Forty times a year, an 80 kg arm needs the link that turns on its first axis and carries its second. With z from the arm's foot: a 316 mm reducer output at z = 259 takes twelve M12 on a 270 circle, in three groups of four, 8 and 24° to either side of 27, 147 and 267°; a 180-frame motor (114.3 pilot, M12 on 200) points down at (0, 128), z = 292; cables rise through a 70 bore; the output's two grease passages open at (−71, −71) and (26, −97); the fixed base ends at z = 220. The second axis lies along y at x = 340, z = 410, its reducer (270 pilot, sixteen M12 on 296) facing −y at y = −140 and a like motor bolted on from the +y side at y = −20, with 12,000 N m at peak. A 50 mm buffer on the base, behind the axis at radius 274 and from z = 220 to 248, must stop it at ±167°, the arm's own 50 mm buffer, 15° behind the vertical when the arm is upright, strikes at radius 186 and y = −168 to −196, past 90° back and 120° forward, and a cover (M6 at x ±165, y −10 and 90, z = 295), a coupling box (M6 at (−177, −66), (−133, −116)) and a tray (M8 at (403, −118), (410, −95), z = 223) hang on it.

The second axis stands 340 mm off the first and passes 12,000 N m down to it, so I want one stiff piece. It is sand-cast in ductile iron on its skirt, with one core for the barrel of the second joint and another for the undersides that overhang the skirt, then milled from four sides. The first stop lug lies under the second motor's seat, and without that second core the sand between them could not be drawn. Upright, the web's faces, the barrel's ends, the second motor's seat, the ends of the second joint's stop lugs and the sides of the first stop lug would tear the sand. So they have 1.5° of draft, which is about 6 mm a side over the web's height. On the +y side of web and barrel it is cut into the metal, not added: the cover's back sheet, at y = −52, clears both by only 3 mm at the deck. This leaves the barrel's end wall about 9 mm at its thinnest, just above the motor's seat; the second axis's torque passes through the 25 mm ring round it.

The barrel is 328 mm across. A web 83 mm thick at its foot, nearly the barrel's full length, and 72 mm at its top ties it to the deck. The skirt hangs to z = 223, 3 mm above the base, and covers the joint.

The first stop lug is 74 mm wide at its foot, where the buffer meets it: its half width plus the buffer's 25 mm, at radius 274, takes 13° from the half turn and leaves 167°. At the second axis the stops see 12,000/0.186 = 65 kN. Those lugs run on for 12° and stand on feet that merge into the barrel. The deck's rim steps down 13 mm under the arm, so that the arm meets its stop first.

The part in build123d (millimetres):

```python
"""H turret."""

from collections import namedtuple
from dataclasses import dataclass, replace
from math import acos, atan2, cos, degrees, hypot, pi, radians, sin, tan
from build123d import *

H_OFFSET = 340
H_SHOULDER = 410
H_RANGE = ((-165, 165), (-90, 120), (-140, 70), (-190, 190), (-120, 120), (-360, 360))
DRAFT, STOCK, LEAD_IN = 1.5, 2.5, 0.5  # castings' draft and machining stock; chamfer at each seat
REGISTER = 2.5  # how deep a reducer's output sits in the next link
PITCH = {3: 0.5, 4: 0.7, 5: 0.8, 6: 1, 8: 1.25, 10: 1.5, 12: 1.75, 16: 2, 20: 2.5, 24: 3}
TAP_DRILL = {3: 2.5, 4: 3.3, 5: 4.2, 6: 5, 8: 6.8, 10: 8.5, 12: 10.2, 16: 14, 20: 17.5, 24: 21}
CLEARANCE = {3: 3.4, 4: 4.5, 5: 5.5, 6: 6.6, 8: 9, 10: 11, 12: 13.5, 16: 18, 20: 22}
COUNTERBORE = {3: 6.5, 4: 8, 5: 10, 6: 11, 8: 15, 10: 18, 12: 20, 16: 27, 20: 36}
CLINCH_HOLE = 5.4
Key = namedtuple("Key", "name w length deep ends")  # square in section; deep: its seat
AXES = {"+x": (1, 0, 0), "-x": (-1, 0, 0), "+y": (0, 1, 0), "-y": (0, -1, 0), "+z": (0, 0, 1), "-z": (0, 0, -1)}
HERE, FLIP = Location(), Rot(180, 0, 0)


def on(axis, x=0, y=0, z=0):
    """A frame at that point whose z is the named axis; its x is x, or y where z lies along x."""
    return Location(Plane((x, y, z), x_dir=(0, 1, 0) if axis[1] == "x" else (1, 0, 0), z_dir=AXES[axis]))


def up(z):
    return Pos(0, 0, z)


def polar(r, angle):
    return r * cos(radians(angle)), r * sin(radians(angle))


def ring(circle, angles):
    """Points on a bolt circle: at these angles, or so many evenly, straddling x."""
    if isinstance(angles, int):
        angles = [360 * (k + 0.5) / angles for k in range(angles)]
    return [polar(circle / 2, a) for a in angles]


def grid(xs, ys):
    return [(x, y) for k, x in enumerate(xs) for y in (ys if k % 2 == 0 else ys[::-1])]


def outline(corners):
    """A face through corners (x, y), or (x, y, radius) where they are rounded."""
    points, runs = [Vector(*c[:2]) for c in corners], []
    for k, (c, p) in enumerate(zip(corners, points)):
        a, b = (points[k - 1] - p).normalized(), (points[(k + 1) % len(points)] - p).normalized()
        if len(c) > 2 and c[2]:
            half = acos(a.dot(b)) / 2
            runs.append((p + a * (c[2] / tan(half)), p + (a + b).normalized() * (c[2] / sin(half) - c[2]), p + b * (c[2] / tan(half))))
        else:
            runs.append((p,))
    return joined(runs)


def lobes(circles):
    """A face drawn tight round circles (x, y, radius), counterclockwise; a negative radius is a hollow."""
    normals = []
    for (x0, y0, r0), (x1, y1, r1) in zip(circles, [*circles[1:], circles[0]]):
        normals.append(atan2(y1 - y0, x1 - x0) - acos((r0 - r1) / hypot(x1 - x0, y1 - y0)))
    runs = []
    for k, (x, y, r) in enumerate(circles):
        sweep = (normals[k] - normals[k - 1]) % (2 * pi) - (2 * pi if r < 0 else 0)
        runs.append([Vector(x + r * cos(a), y + r * sin(a)) for a in (normals[k - 1], normals[k - 1] + sweep / 2, normals[k])])
    return joined(runs)


def joined(runs):
    """The face inside corner points and three-point arcs, with straights between them."""
    edges = []
    for k, run in enumerate(runs):
        if (runs[k - 1][-1] - run[0]).length > 1e-5:
            edges.append(Edge.make_line(runs[k - 1][-1], run[0]))
        if len(run) == 3:
            edges.append(Edge.make_three_point_arc(*run))
    face = Face(Wire(edges))
    return face if face.normal_at().Z > 0 else -face


def inset(circles, by):
    return [(x, y, r - by) for x, y, r in circles]


def rect(x0, x1, y0, y1, r=0):
    return outline([(x0, y0, r), (x1, y0, r), (x1, y1, r), (x0, y1, r)])


def centred(w, h, r=0, more=0):
    return rect(-w / 2 - more, w / 2 + more, -h / 2 - more, h / 2 + more, r)


def pad(sketch, at, length, draft=0, edge=0, mode=Mode.ADD):
    """Extrudes a sketch along z of a frame, with draft, and rounds its far edge."""
    solid = extrude(sketch, length, dir=(0, 0, 1), taper=draft, mode=Mode.PRIVATE).solid()
    if edge:
        solid = solid.fillet(edge, solid.faces().sort_by(Axis.Z)[-1].edges())
    add(at * solid, mode=mode)


def leaning(side, y, z):
    """A frame on an upright end of the casting, whose z looks toward +y or -y. The end leans back by the draft as it rises, and meets y at that height."""
    return Location(Plane((0, y, z), x_dir=(1, 0, 0), z_dir=(0, side, tan(radians(DRAFT)))))


def slope_end(side, y, z):
    """Cuts the piece in hand off at such an end."""
    pad(rect(0, 600, -400, 400), leaning(side, y, z), 60, mode=Mode.SUBTRACT)


def turn(profile, at=HERE, mode=Mode.ADD):
    """Revolves a profile of (radius, z) or (radius, z, fillet) about z of a frame."""
    add(at * Rot(0, 0, 83) * revolve(Plane.XZ * outline(profile), Axis.Z, mode=Mode.PRIVATE), mode=mode)


@dataclass
class Cut:
    """A machined feature. z of its frame points to the tool; z = 0 is the finished face, or the mouth of a bore or hole."""
    kind: str
    at: Location
    d: float = 0
    depth: float = 0
    cored: float = 0  # the diameter that is open already
    points: tuple = ((0, 0),)
    sketch: Face = None
    through: bool = False
    key: Key = None


def facing(at, d, cored=0, stock=3 * STOCK):
    """A round face that stands free."""
    return Cut("face", at, d, stock, cored)


def flat(at, sketch, stock=3 * STOCK):
    """A plane face that stands free."""
    return Cut("flat", at, depth=stock, sketch=sketch)


def bore(at, d, depth, cored=0):
    return Cut("bore", at, d, depth, cored)


def sunk(at, d, cored=0, stock=2 * STOCK):
    """A round face that lies below its surroundings."""
    return bore(at * up(stock), d, stock, cored)


def seat(at, d, depth, cored=0):
    """A finished bore with a lead-in."""
    return Cut("seat", at, d, depth, cored)


def pocket(at, sketch, depth):
    return Cut("pocket", at, depth=depth, sketch=sketch)


def zero_notch(at, r, toward, deep=8):
    """In the rim of a joint's face. At the axis's zero a 6 mm gauge plate drops into the notches of both links, and the encoder is set by it."""
    return pocket(Location(Plane(at.position, x_dir=toward, z_dir=way(at))) * up(STOCK), rect(r - 4, r + 16, -3, 3, 2.6), deep + STOCK)


def drilled(at, points, d, depth):
    return Cut("drill", at, d, depth, points=points, through=True)


def tapped(at, points, size, depth, through=False):
    return Cut("tap", at, size, depth, points=points, through=through)


def pilot_hole(cut):
    """Diameter and full depth of the drill that goes before a tap or reamer."""
    return (TAP_DRILL[cut.d], cut.depth + 2 * PITCH[cut.d]) if cut.kind == "tap" else (cut.d - 0.2, cut.depth + 1)


def removed(cut):
    """What one feature takes away, in its own frame."""
    r, h = cut.d / 2, cut.depth
    if cut.sketch:
        return Solid.extrude(cut.sketch, (0, 0, h if cut.kind == "flat" else -h))
    if cut.kind == "face":
        profile = [(0, 0), (r, 0), (r, h), (0, h)]
    elif cut.kind == "spigot":
        inner = cut.cored / 2
        profile = [(inner, 0), (r, 0), (r, h + 1), (inner - LEAD_IN - 1, h + 1), (inner, h - LEAD_IN)]
    elif cut.kind == "seat":
        profile = [(0, -h), (r, -h), (r, -LEAD_IN), (r + LEAD_IN, 0), (0, 0)]
    elif cut.kind in ("tap", "ream") and not cut.through:
        d, deep = pilot_hole(cut)
        profile = [(0, -deep - d / 2 * tan(radians(20))), (d / 2, -deep), (d / 2, -h), (r, -h), (r, 0), (0, 0)]
    else:
        profile = [(0, -h), (r, -h), (r, 0), (0, 0)]
    return Solid.revolve(Plane.XZ * outline(profile), 360, Axis.Z)


def machine(*cuts):
    """Takes these features out of the part in hand."""
    holes = [cut for cut in cuts if cut.kind in ("drill", "tap", "ream")]
    for batch in (*([cut] for cut in cuts if cut.kind not in ("drill", "tap", "ream")), holes):
        if batch:
            add([cut.at * Pos(x, y) * tool for cut, tool in zip(batch, map(removed, batch)) for x, y in cut.points], mode=Mode.SUBTRACT)


@dataclass
class Bolts:
    """A pattern of screws. Its frame lies on the joint, z toward the heads, which bear a grip above it."""
    at: Location
    points: list
    size: int
    length: int
    grip: float
    button: bool = False
    lock: str = "thread lock"  # it cracks ABS and PC: screws that bear on these have a nylon patch

    def holes(self, sink=0):
        """In the clamped piece: clearance holes, under counterbores or spot faces so deep."""
        heads = [Cut("counterbore", self.at * up(self.grip + sink), COUNTERBORE[self.size], sink, points=self.points)] if sink else []
        return [*heads, drilled(self.at * up(self.grip), self.points, CLEARANCE[self.size], self.grip)]

    def holes_from_joint(self):
        return [drilled(self.at * FLIP, [(x, -y) for x, y in self.points], CLEARANCE[self.size], self.grip)]

    def nut_holes(self, sheet):
        """In a sheet too thin to tap: holes for self-clinching nuts."""
        return [drilled(self.at, self.points, CLINCH_HOLE, sheet)]

    def threads(self, wall=0):
        """In the other piece: blind, or through a wall so thick."""
        return [tapped(self.at, self.points, self.size, wall or self.length - self.grip + 2 * PITCH[self.size], bool(wall))]


def grease_port(at, wall):
    return tapped(at, [(0, 0)], 10, wall, True)


def grease_ports(at, r, wall, angles, lean=0):
    """Inlet and outlet through a barrel about z of that frame, or through a cone whose face leans so far toward z."""
    return [grease_port(at * Rot(0, 0, a) * Pos(r, 0) * Rot(0, -lean, 0) * on("+x"), wall) for a in angles]


def way(frame, x=0, y=0, z=1):
    return [round(v, 7) for v in (frame * Pos(x, y, z)).position - frame.position]


Motor = namedtuple("Motor", "name frame length pilot circle screw screw_length shaft shaft_length key watts torque rpm grams")
M180L = Motor("Servo 6 kW", 180, 280, 114.3, 200, 12, 35, 35, 79, 10, 6000, 38, 4500, 30000)
M180 = Motor("Servo 5 kW", 180, 235, 114.3, 200, 12, 35, 35, 79, 10, 5000, 32, 4500, 24000)
M130L = Motor("Servo 3 kW", 130, 230, 110, 145, 8, 25, 22, 55, 6, 3000, 14.3, 4500, 13000)
M130 = Motor("Servo 1.5 kW", 130, 200, 110, 145, 8, 25, 22, 55, 6, 1500, 7.2, 4500, 9000)
M80S = Motor("Servo 1 kW", 80, 160, 70, 90, 5, 16, 19, 40, 6, 1000, 3.2, 6000, 3900)


def motor_bolts(m, at=HERE):
    """at: the motor's flange, z along its shaft."""
    return Bolts(at * FLIP, ring(m.circle, 4), m.screw, m.screw_length, m.frame / 10)


Reducer = namedtuple("Reducer", "name kind ratio torque outer pilot pilot_length flange height carrier bore case_ring case_screw out_ring out_screw grams")
IN_THREES = [centre + a for centre in (27, 147, 267) for a in (-24, -8, 8, 24)]  # the output screws of both J1 lie outside their motor's O-ring
RH1 = Reducer("H1 reducer", "hollow cycloidal", 118, 3100, 390, 336, 45, 26, 72, 316, 70, ring(364, 16), (12, 45), ring(270, IN_THREES), (12, 35, 17), 62000)
RH2 = Reducer("H2 reducer", "cycloidal", 162, 4900, 325, 270, 60, 22, 50, 248, 49, ring(296, 16), (12, 40), ring(176, 12), (16, 45, 22), 46000)
RH3 = Reducer("H3 reducer", "cycloidal", 153, 1750, 238, 196, 45, 20, 50, 178, 36, ring(217, 16), (10, 40), ring(140, 12), (12, 40, 22), 24000)
RH5 = Reducer("H5 reducer", "cycloidal", 59, 410, 156, 118, 12, 18, 46, 106, 36, ring(142, (-119, -85, -51, -17, 17, 51, 85, 119)), (6, 25), ring(84, 8), (8, 25, 10), 5800)
RW1 = Reducer("W1 reducer", "hollow cycloidal", 118, 980, 270, 234, 35, 12, 39, 222, 44, ring(251, 12), (8, 25), ring(186, (35, 62, 90, 118, 134, 226, 244, 262)), (10, 30, 14), 19500)
RW2 = Reducer("W2 reducer", "cycloidal", 121, 700, 190, 156, 30, 14, 34, 140, 36, ring(174, 12), (8, 30), ring(108, 8), (10, 30, 16), 9500)
RW3 = Reducer("W3 reducer", "cycloidal", 121, 380, 145, 118, 25, 12, 34, 104, 33, ring(132, 12), (6, 25), ring(80, 8), (8, 30, 16), 4700)
RW5 = Reducer("W5 reducer", "hollow strain wave", 50, 26, 80, 62, 4, 8, 18, 54, 20, ring(71, 8), (3, 14), ring(42, 6), (4, 25, 17.5), 600)
OFF_CENTRE = {RH1.name: Pos(0, 128), RW1.name: Pos(-88, 0)}  # where the input gear of a J1 reducer meets its centre gear
POCKET_SEALS = {RH1.name: 50, RW1.name: 38}  # the O-ring round it
DIRECT = {RH1.name: (M180, 105), RH2.name: (M180L, -120), RH3.name: (M130L, -95), RW1.name: (M130, 67), RW2.name: (M130, -126), RW3.name: (M80S, -74)}  # motor, and z of its flange
J1_PORTS = {RH1.name: ring(200, (225, 285)), RW1.name: ring(124, (50, 262))}  # a J1 reducer is closed but for its pinion's pocket and these two grease passages, inlet and outlet
H5_DRUM_FLANGE = 12


def case_bolts(r, at=HERE):
    """at: the reducer's place. H5's flange is tapped; W5 is screwed on from its input side."""
    if r is RH5:
        return Bolts(at * FLIP, r.case_ring, *r.case_screw, H5_DRUM_FLANGE)
    return Bolts(at * up(r.flange) * FLIP if r is RW5 else at, r.case_ring, *r.case_screw, r.flange)


def out_bolts(r, at=HERE):
    return Bolts(at * up(r.height) * (FLIP if r is RW5 else HERE), r.out_ring, *r.out_screw)


def motor_on(r, at=HERE, clocked=0):
    """The flange of the motor that drives a reducer directly."""
    z = DIRECT[r.name][1]
    return at * OFF_CENTRE.get(r.name, HERE) * up(z) * (FLIP if z > 0 else HERE) * Rot(0, 0, clocked)


def deck_ports(r, at, deck):
    """Through the turret's deck, over a J1 reducer's grease passages."""
    return [grease_port(Pos(x, y, deck), deck - at.position.Z - r.height) for x, y in J1_PORTS[r.name]]


def register(r, at, cored=0):
    """The recess in the next link that a reducer's output sits in."""
    return seat(at * up(r.height - REGISTER) * FLIP, r.carrier, REGISTER, cored)


BUFFERS = {10: (30, 12), 16: (30, 18), 24: (50, 26)}
LUG_R = 15


def lug_angles(radius, angles, stud=16):
    """Two degrees beyond each end of the buffer's way between these angles."""
    clear = degrees((BUFFERS[stud][0] / 2 + LUG_R + 1) / radius) + 2
    return min(angles) - clear, max(angles) + clear


H_RIBS = 16
H1_AT = up(187)
H1_STOP_R, H1_LUG, H1_ZERO = 274, 37, (*polar(1, 360 * 12.5 / H_RIBS), 0)  # H1_LUG: half the width of the stop lug at its foot; H1_ZERO: the way to the zero notch in the skirt, which lies over the base's own


def casting(skin_and_core, cuts):
    """A casting's skin, less its core, machined."""
    skin, core = skin_and_core
    add(skin)
    add(core, mode=Mode.SUBTRACT)
    machine(*cuts)


H_SKIRT_R, H_SKIRT, H_DECK, H_BARREL_R = 246, 223, 295, 164
DECK_STEP_Y, DECK_STEP = -186, 13  # the deck's rim is lower under the arm, which meets its J2 stop first
H2_AT = on("-y", H_OFFSET, -140, H_SHOULDER)
H1_MOTOR, H2_MOTOR = motor_on(RH1, H1_AT), motor_on(RH2, H2_AT, 180)
H2_STOP_R, H2_BUFFER, H2_LUG_HEEL, H2_PORTS = 186, 105, 12, grease_ports(H2_AT * up(-48), H_BARREL_R, 26, (0, 90))
HOOD_T = 2
HOOD_BOLTS = Bolts(up(H_DECK), grid((-165, 165), (-10, 90)), 6, 12, HOOD_T, True)
HOSE_BOX_AT = Pos(-155, -91, H_DECK)
HOSE_BOX_BOLTS = Bolts(HERE, [(-22, 25), (22, -25)], 6, 20, 8)
H1_PORTS = deck_ports(RH1, H1_AT, H_DECK)
TRAY_T, TRAY_SPACER = 8, 15
TRAY_AT = Rot(0, 0, -16) * up(H_SKIRT - TRAY_SPACER)  # on its top; the lines run toward -y
TRAY_FOOT = Pos(420, 10) * Rot(0, 0, 90)
TRAY_BOLTS = Bolts(TRAY_FOOT * up(TRAY_SPACER) * FLIP, [(-12, 0), (12, 0)], 8, 35, TRAY_SPACER + TRAY_T)
H_TURRET_CUTS = [
    facing(up(H_SKIRT) * FLIP, 2 * H_SKIRT_R + 10, 440), sunk(H1_AT * up(RH1.height - REGISTER) * FLIP, RH1.pilot + 8, 60), register(RH1, H1_AT, 60), zero_notch(up(H_SKIRT) * FLIP, 234, H1_ZERO),
    flat(TRAY_AT * TRAY_BOLTS.at, centred(56, 46)), *replace(TRAY_BOLTS, at=TRAY_AT * TRAY_BOLTS.at).threads(),
    pocket(H1_MOTOR * FLIP * up(5), rect(-94, 94, -94, 94, 12), 5), seat(H1_MOTOR * FLIP, M180.pilot, 5), bore(H1_MOTOR * FLIP, POCKET_SEALS[RH1.name] - 1, 34),
    *out_bolts(RH1, H1_AT).holes(33), *motor_bolts(M180, H1_MOTOR).threads(), *HOOD_BOLTS.threads(), *replace(HOSE_BOX_BOLTS, at=HOSE_BOX_AT).threads(),
    sunk(H2_AT, RH2.outer + 5, 264, 12), seat(H2_AT, RH2.pilot, 20, 264), *case_bolts(RH2, H2_AT).threads(), zero_notch(H2_AT, H_BARREL_R - 2, AXES["+x"]),
    sunk(H2_MOTOR * FLIP, 240, 108, 8), seat(H2_MOTOR * FLIP, M180L.pilot, 16, 108), *motor_bolts(M180L, H2_MOTOR).threads()]


def h_turret_casting():
    ceiling = H1_AT.position.Z + RH1.height - REGISTER - STOCK
    with BuildPart() as shoulder:
        turn([(0, -90), (H_BARREL_R, -90), (H_BARREL_R - 2, 12), (0, 12)], H2_AT)
        slope_end(-1, H2_AT.position.Y - STOCK, H_SHOULDER + H_BARREL_R)  # the slope is milled off with the stock
        pad(outline([(45, 270), (215, 258), (350, 258), (300, 500), (225, 510), (110, 335, 120), (45, 300)]), leaning(-1, -138, H_DECK) * Pos(0, -H_DECK, -90), 90, edge=6)  # web, as wide as the barrel
        slope_end(1, -55, H_DECK)  # of web and barrel, into the metal: the hood's back sheet is 3 away
        pad(outline([(-91.5, -94, 42), (91.5, -94, 42), (94, 0), (91.5, 94, 42), (-91.5, 94, 42), (-94, 0)]), H2_MOTOR * up(-8), 54)  # seat of the J2 motor; its sides slope both ways from the axis
        slope_end(1, H2_MOTOR.position.Y + STOCK, H_SHOULDER + 94)
    with BuildPart() as stops:
        lean = leaning(-1, -182, 302) * Pos(H_OFFSET, H_SHOULDER - 302, -42)  # H2_AT, tipped by the draft about the lugs' free ends
        for a, heel in zip(lug_angles(H2_STOP_R, [H2_BUFFER - a for a in H_RANGE[1]], 24), (-H2_LUG_HEEL, H2_LUG_HEEL)):  # long stop lugs, for the 65 kN of peak torque, each on a foot
            ends = [(*polar(H2_STOP_R, end), LUG_R + 2.5) for end in sorted((a, a + heel))]
            pad(lobes(ends), lean * up(-54), 96, DRAFT, 4)
            pad(lobes([*inset(ends, 2), (*polar(H_BARREL_R - 30, a + heel / 2), 36)]), lean * up(-54), 50)
        slope_end(1, -90, 269)
    with BuildPart() as skin:
        turn([(0, H_SKIRT - STOCK), (H_SKIRT_R, H_SKIRT - STOCK), (H_SKIRT_R - 1, 248, 4), (226, 268, 10), (222, H_DECK, 4), (0, H_DECK)])
        step = [(-H_SKIRT_R, H_DECK - DECK_STEP), (DECK_STEP_Y, H_DECK - DECK_STEP, 8), (DECK_STEP_Y + DECK_STEP, H_DECK + DECK_STEP), (-H_SKIRT_R, H_DECK + DECK_STEP)]
        pad(outline(step), on("+x", -H_SKIRT_R), 2 * H_SKIRT_R, mode=Mode.SUBTRACT)
        pad(rect(-102, 102, 100, 229, 26), up(250), H_DECK - 250, DRAFT)  # seat of the J1 motor
        add([shoulder.part, stops.part])
        pad(rect(H_SKIRT_R - 22, H1_STOP_R + 22, -H1_LUG, H1_LUG, 6), up(H_SKIRT + 2), 254 - H_SKIRT, DRAFT)  # lug of the J1 stop
        pad(centred(48, 30, 8), TRAY_AT * TRAY_FOOT * up(TRAY_SPACER - STOCK), 62, -DRAFT)  # boss for the tray
    with BuildPart() as core:
        turn([(0, H_SKIRT - 35), (226, H_SKIRT - 35), (230, H_SKIRT - STOCK), (228, 238, 8), (206, ceiling, 8), (RH1.bore / 2, ceiling, 3), (RH1.bore / 2, H_DECK), (32, H_DECK + 35), (0, H_DECK + 35)])
        turn([(0, -150), (54, -150), (54, -108), (60, -102), (60, -84, 5), (100, -68), (139, -68, 4), (139, -22), (132, -15), (132, 50), (0, 50)], H2_AT)
    return skin.part, core.part


with BuildPart() as turret:
    casting(h_turret_casting(), H_TURRET_CUTS + H1_PORTS + H2_PORTS)

result = turret.part
```
